- Holds a valve's stem down against water pressure, and guides it. It is removed for service.
- Datum: top face of the housing's boss, mm, on the stem's axis.
- Boss: M22 × 1.5 thread, 11.6 deep.
- Stem: stainless steel, 16.9 across, turning a quarter turn by hand; it stands 12.5 above the boss while this part is fitted.
- A plastic thrust ring on the stem's collar, 17.2 inside and 20 outside, must be held with its top at 9.2 below the datum.
- Above: a lever hub, 29 across, turns 1.5 over the boss.
- Beside: latch notches in the boss begin 12.7 from the axis and must stay open.
- Push from below: 363 N, 545 N at proof.
- Wet, salty, seldom greased; 9,000 a year.

The stem turns in this part, so I want a metal that runs well on stainless steel and cuts fast: brass C360, turned from bar.

Its length below the flange is 9.2 mm, so when the flange lands on the boss the thrust ring is exactly in place and can't be over-tightened. The flange has to fit two gaps. It is 25 mm across, which stops 0.2 mm short of the notches, and 0.8 mm thick, which leaves 0.7 mm under the turning hub.

The bore is 17 mm. Between it and the thread's root the wall is 1.4 mm, and the end bears on the thrust ring at about 7 MPa at proof. A relief under the flange lets the thread run out, so that the flange sits flat.

A hexagon wouldn't fit under the hub. Instead a 4 mm slot, 2.5 mm deep, crosses the top for a tubular key that passes over the stem.

The part in CadQuery (millimetres):

```python
"""Gland. Bears the stem and keeps it from blowing out."""

import cadquery as cq

BOSS_Z = 64
THREAD_DEPTH = 1.1
STEM_D = 17
THRUST_Z = 53.3
THRUST_T = 1.5
GLAND_R, GLAND_T = 12.5, 0.8
GLAND_THREAD = 22
GLAND_BORE = STEM_D
GLAND_SLOT_W = 4
GLAND_SLOT_DEPTH = 2.5

GLAND_L, GLAND_RELIEF = BOSS_Z - THRUST_Z - THRUST_T, 2.5

bore, major, root = GLAND_BORE / 2, GLAND_THREAD / 2, GLAND_THREAD / 2 - THREAD_DEPTH
gland = (
    cq.Workplane("XZ")
    .polyline([(bore, -GLAND_L), (root, -GLAND_L), (major, THREAD_DEPTH - GLAND_L), (major, -GLAND_RELIEF), (root, -GLAND_RELIEF), (root, 0),
               (GLAND_R, 0), (GLAND_R, GLAND_T), (bore, GLAND_T)])
    .close()
    .revolve(360, (0, 0, 0), (0, 1, 0))
)
slot = cq.Workplane("XY", origin=(0, 0, GLAND_T)).box(3 * GLAND_R, GLAND_SLOT_W, 2 * GLAND_SLOT_DEPTH)
gland = gland.cut(slot)  # for a tubular key from above

result = gland
```
